A shelf for a ball screw's motor and thrust bearing sticks out from the end of a steel table and needs propping from below.

Datum is the corner between the shelf's underside and the table's end face. The shelf is a steel plate reaching 260 mm out, 220 wide. Below it the end face is first a 70 mm cross tube, down to 46 mm, and then a leg of 70 x 70 mm with a 2.5 mm wall. All lie in one plane and on one centreline.

The screw pushes or pulls along the shelf with up to 12 kN, 66 mm above the shelf's underside. The drive adds 200 N at 300 mm out. Sag would put the screw out of line. 24 a year, two per machine.

The thrust makes 12 kN x 66 mm = 792 N m and the drive's weight another 60. A triangular plate under the shelf's centreline carries that into the table. It runs 230 mm along the shelf and 200 mm down.

The leg's wall is only 2.5 mm, so I make the upright edge long. It spreads the moment over cross tube and leg together. On the 200 x 12.7 mm section, 852 N m gives 10 MPa. The leg's thin wall behind it is the weaker place, and is to be load-tested.

S235 plate of 12.7 mm stands firm without a flange along its sloping edge. Both points of the triangle are cut off 15 mm wide, because a sharp point would melt in the weld. The piece is laser cut, tumbled and welded to the shelf and the table.

The model, in FreeCAD:

```python
"""Shelf gusset, drawn lying flat: the datum corner is the origin, -x runs out along the shelf and -y down the table's end."""

import FreeCAD as App
import Part
from FreeCAD import Vector

T13 = 12.7
outline = [(0, 0), (-230, 0), (-230, -15), (-15, -200), (0, -200)]

points = [Vector(x, y, 0) for x, y in outline]
profile = Part.Face(Part.makePolygon(points + points[:1]))
result = profile.extrude(Vector(0, 0, T13))
Part.show(result)
```
